When a robot brakes its turning axis, the stand below tries to twist, and each of its two short sides then carries about 7 kN sideways at the top, in either direction. This piece stiffens such a side. The legs are 840 mm high, and the faces to which it is welded stand 680 mm apart and reach 80 mm to each side of the leg's middle, where there is a web 8 mm thick. A second piece, turned round, crosses it face to face and works when the push comes from the other way. The foot of each leg must stay free for its floor anchor. With four to a stand, 1,200 are needed a year.

As the push can come from either side, one of the crossed pair is always in tension, and I size the brace for that alone. At 45° it carries 7 / cos 45° = 9.9 kN. A 50 × 6 mm flat has 300 mm², so the stress is 33 MPa. In compression such a thin flat, 962 mm long, buckles at about 2 kN, but by then its partner has taken over.

At 45° it rises 680 mm over the 680 mm gap. That fits between the feet and the top beams, and the anchors stay within reach. Both ends are mitred parallel at 45° and sit flat on the legs, each with about 70 mm of seam.

Thin flats also let the pair pass face to face in 12 mm, with no notch at the crossing. The piece is sawn from S235 flat bar, welded in and painted with the stand.

The part in build123d (millimetres):

```python
"""Side brace."""

from math import cos, radians, tan
from build123d import *

STAND_X = 1000
BEAM = 160
BRACE_WIDTH = 50
BRACE_THICK = 6
SIDE_BRACE = (STAND_X - 2 * BEAM, 45)


def brace(span, slope):
    """A flat along z, mitred at both ends."""
    half, mitre, w = span / cos(radians(slope)) / 2, BRACE_WIDTH / 2 * tan(radians(slope)), BRACE_WIDTH / 2
    with BuildPart() as bar:
        with BuildSketch(Plane.XZ):
            Polygon((-w, -half - mitre), (w, mitre - half), (w, half + mitre), (-w, half - mitre), align=None)
        extrude(amount=BRACE_THICK / 2, both=True)
    return bar.part


result = brace(*SIDE_BRACE)
```
